- One of two facing guides that catch a pallet's rollers when a worker sets it down on a track.
- Datum: the line of the guide's fixing screws; heights count up from it, lengths from the guide's middle.
- The straight faces of the pair stand 23 apart. Spacers 16 across and two M6 screws, at ±90, hold them.
- Pallet: two rollers, 22 across, at −138 and +52; they reach from 12 to 26 high. The plate's underside is at 32.
- The next straight guide starts at +150.
- The worker may be 11 mm off to either side, with a 10 kg pallet.
- Indoors; rollers are plastic.
- 80 pieces a year.

An 11 mm error has to be taken out as the pallet comes down, so the guide needs a mouth that opens upward, not only at its end. I fold the top edge of a 4 mm sheet outward by 11 mm over a rise of 9. Two such lips make a mouth 45 mm wide for a 22 mm roller. The slope, about 39°, is steep enough for a plastic roller to slide down under the pallet's weight.

The lip ends 30 mm above the screws, 2 below the plate. The fold's corner lies at 21, but its curve starts at about 17, which leaves the roller about 5 mm of straight face above its lower edge at 12. Below the screws the sheet runs down another 25 mm.

The guide is 300 mm long, so both rollers drop into it, the rear one 12 mm from the end, and it closes up to the next guide. It is laser cut from 5052, which folds well, with 6.6 mm holes at ±90, and left bare.

The part in build123d (millimetres):

```python
"""Loading guide. Lies along Y with its guiding face at x = 0; its top is folded outward."""

import math
from build123d import *

GRID = 40
HALF = GRID / 2
CLEAR = {4: 4.5, 5: 5.5, 6: 6.6, 8: 9, 10: 11, 12: 13, 16: 17}
CLAMP_H = 35
RAIL_H = CLAMP_H + HALF
GUIDE_T = 4
GUIDE_H = 50
GUIDE_SPAN = 250
LOADING_GUIDE_X = (-160, 140)
FUNNEL_H, FUNNEL_OUT, FUNNEL_RISE = 76, 11, 9  # at the loading place the guide opens upward, and takes a pallet that is set down 11 aside
BOLT_END = 60
X, Y, Z = Vector(1, 0, 0), Vector(0, 1, 0), Vector(0, 0, 1)


def spot(origin, z=Z, x=None):
    """A place with its z (and x) axis along the given directions."""
    z = Vector(z)
    return Location(Plane(origin, x_dir=x or (Y if abs(z.X) > 0.9 else X), z_dir=z))


def spread(length, most=GUIDE_SPAN):
    """Screw places along a bar, from its middle."""
    gaps = math.ceil((length - 2 * BOLT_END) / most)
    pitch = (length - 2 * BOLT_END) // gaps
    return [(k - gaps / 2) * pitch for k in range(gaps + 1)]


def bent_section(line, t, r):
    """Section of a bent strip in the XZ plane: the metal lies to the left of line, and bends with the inside radius r."""
    corners = [Vector(*p) for p in line]
    ways = [(b - a).normalized() for a, b in zip(corners, corners[1:])]
    lefts = [Z.cross(w) for w in (ways[0], *ways, ways[-1])]
    other = [p + (a + b) * (t / (1 + a.dot(b))) for p, a, b in zip(corners, lefts, lefts[1:])]
    with BuildSketch(Plane.XZ) as section:
        Polygon(*corners, *other[::-1], align=None)
        for k in range(1, len(corners) - 1):
            inside, outside = (other[k], corners[k]) if ways[k - 1].cross(ways[k]).Z > 0 else (corners[k], other[k])
            fillet(section.vertices().sort_by_distance(inside)[0], r)
            fillet(section.vertices().sort_by_distance(outside)[0], r + t)
    return section.sketch


length, knee = LOADING_GUIDE_X[1] - LOADING_GUIDE_X[0], FUNNEL_H - RAIL_H
with BuildPart() as bar:
    extrude(bent_section([(FUNNEL_OUT, knee + FUNNEL_RISE), (0, knee), (0, -GUIDE_H / 2)], GUIDE_T, 5), length / 2, both=True)
    with Locations(*[spot((GUIDE_T, y, 0), X) for y in spread(length)]):
        Hole(CLEAR[6] / 2, GUIDE_T)

result = bar.part
```
